Two of these on a rotary flange end its swing, one at each end, so 1200 a year. One part should serve both ends.
- Datum: flange axis and flange underside.
- Flange: a flat seat 16 mm wide at radius 20.5, with two M4 threads 9.8 mm apart, 3.2 mm up and 7.2 deep. Its top face, at 8 mm, belongs to the tooling.
- Absorber: axis square to the arm at radius 44, 1.5 mm up. Its 3 mm rod is met 9 degrees before the end and pushed in 7 mm; peak force 650 N. The arm then rests on the absorber's 8.6 mm nose, 10 mm from the arm's centreline.
- Fixed parts below the arm at rest: up to -0.5 mm for the first 36 mm from the axis along it, up to -4.3 mm beyond.
- Beside the arm at rest, a screw head 9.2 mm from the centreline, at radius 26 to 34.
- Nothing may sweep beyond radius 55.

The rod strikes along a line only 2.6 mm long. At 650 N on a 13 mm radius that is about 840 MPa in steel; aluminium would dent. The arm is 42CrMo4, investment cast for its rounded shape, then hardened to 46 HRC and phosphated. Only root, tip and holes are machined.

The cheek is round because the arm still turns while it brakes. Contact wanders just 1 mm across the rod's tip, and the push stays along the rod. Equal cheeks on both sides let one part serve either end.

The neck is 15.6 x 7.5 mm, which clears the screw head. The blow's 15.3 N m stresses it to about 75 MPa at the root. The head is 11 mm deep and reaches down past the nose.

Two M4 x 30 screws run lengthwise from the tip, leaving the tooling's face free. They leave 0.75 mm of wall beside each hole, and 0.65 mm at the counterbores, the arm's thinnest place.

The model, in build123d:

```python
"""Stop arm. The origin is in the root face, between the screws: 20.5 from the flange's axis and 3.2 above its underside.

x points outward along the arm, z up.
"""

import math
from build123d import *

CLEAR_HOLE = {3: 3.4, 4: 4.3, 5: 5.5}  # clearance holes of metric screws
SEAT_R, SEAT_W = 20.5, 16  # seats of the arms
ARM_REACH, ARM_STEP = 48.5, 36.5  # from the flange's axis
ARM_W, ARM_T, ARM_HEAD_H = 15.6, 7.5, 11
ARM_EDGE_R, ARM_BLEND_R, ARM_STEP_R = 0.8, 4, 1.5
ARM_FLARE_L, ARM_FLARE_ANGLE = 2.5, 25  # the root widens, and is milled to fit its seat
CHEEK_R, CHEEK_OUT = 13, 10  # the round face that strikes the absorber
ARM_M, ARM_SCREW_PITCH, ARM_SCREW_Z = 4, 9.8, 3.2  # above the undersides of neck and flange
ARM_CBORE_D, ARM_CBORE_DEPTH = 7.3, 4.1
ARM_L, TENON_W = ARM_REACH - SEAT_R, SEAT_W - 0.12
SHOCK_X = 44
BELOW = (Align.CENTER, Align.CENTER, Align.MAX)
SIDES = (-1, 1)


def facing(point, normal):
    """A place on a face, with z pointing out of it."""
    return Plane(origin=point, z_dir=normal).location


def bored(d, depth, lead=0.0):
    """Cuts a hole down from each current location, with a 90 degree lead-in."""
    Cylinder(d / 2, depth, align=BELOW, mode=Mode.SUBTRACT)
    if lead:
        Cone(d / 2, d / 2 + lead, lead, align=BELOW, mode=Mode.SUBTRACT)


def arm_casting(stock=0.0):
    """The investment casting, with stock on the root and the tip."""
    top, apex, step_x = ARM_T - ARM_SCREW_Z, SHOCK_X - SEAT_R, ARM_STEP - SEAT_R
    over = 2  # the rounded edges run on past both ends
    flare = ARM_W / 2 + (ARM_FLARE_L + over) * math.tan(math.radians(ARM_FLARE_ANGLE))
    with BuildPart() as casting:
        with BuildSketch(Plane.XY.offset(top)) as plan:
            for side in SIDES:
                with Locations((apex, side * (CHEEK_OUT - CHEEK_R))):
                    Circle(CHEEK_R, mode=Mode.INTERSECT if side > 0 else Mode.ADD)
            neck = [(-over, -flare), (ARM_FLARE_L, -ARM_W / 2), (apex, -ARM_W / 2)]
            Polygon(*neck, *[(x, -y) for x, y in reversed(neck)], align=None)
            with Locations((ARM_L + over, 0)):
                Rectangle(ARM_L, 2 * CHEEK_R, align=(Align.MIN, Align.CENTER), mode=Mode.SUBTRACT)
            fillet([v for v in plan.vertices() if 0 < v.X < apex], ARM_BLEND_R)
        extrude(amount=-ARM_HEAD_H)
        # the neck lies higher than the fixed parts near the flange; the head reaches down past the absorber's axis
        with BuildSketch(Plane.XZ) as step:
            Polygon((-ARM_L, -ARM_SCREW_Z), (-ARM_L, -ARM_HEAD_H), (apex, -ARM_HEAD_H), (apex, top - ARM_HEAD_H),
                    (step_x, top - ARM_HEAD_H), (step_x, -ARM_SCREW_Z), align=None)
            fillet([v for v in step.vertices() if abs(v.X - step_x) < 0.01], ARM_STEP_R)
        extrude(amount=CHEEK_R, both=True, mode=Mode.SUBTRACT)
        ends = [e for end in (0, -1) for e in casting.faces().sort_by(Axis.X)[end].edges()]
        sides = [f for f in casting.faces() if abs(f.normal_at().Y) > 0.1]
        rims = [e for f in sides for e in f.edges() if e not in ends and sum(e in g.edges() for g in sides) == 1]
        fillet(rims, ARM_EDGE_R)
        with Locations((-stock, 0, 0)):
            Box(ARM_L + 2 * stock, 2 * CHEEK_R, 2 * ARM_HEAD_H, align=(Align.MIN, Align.CENTER, Align.CENTER), mode=Mode.INTERSECT)
    return casting.part


with BuildPart() as arm:
    add(arm_casting())
    with Locations(*[(0, side * (TENON_W + ARM_W) / 2, 0) for side in SIDES]):
        Box(4 * ARM_FLARE_L, ARM_W, 2 * ARM_HEAD_H, mode=Mode.SUBTRACT)
    with Locations(*[facing((ARM_L, side * ARM_SCREW_PITCH / 2, 0), (1, 0, 0)) for side in SIDES]):
        bored(ARM_CBORE_D, ARM_CBORE_DEPTH)
        bored(CLEAR_HOLE[ARM_M], ARM_L)

result = arm.part
```
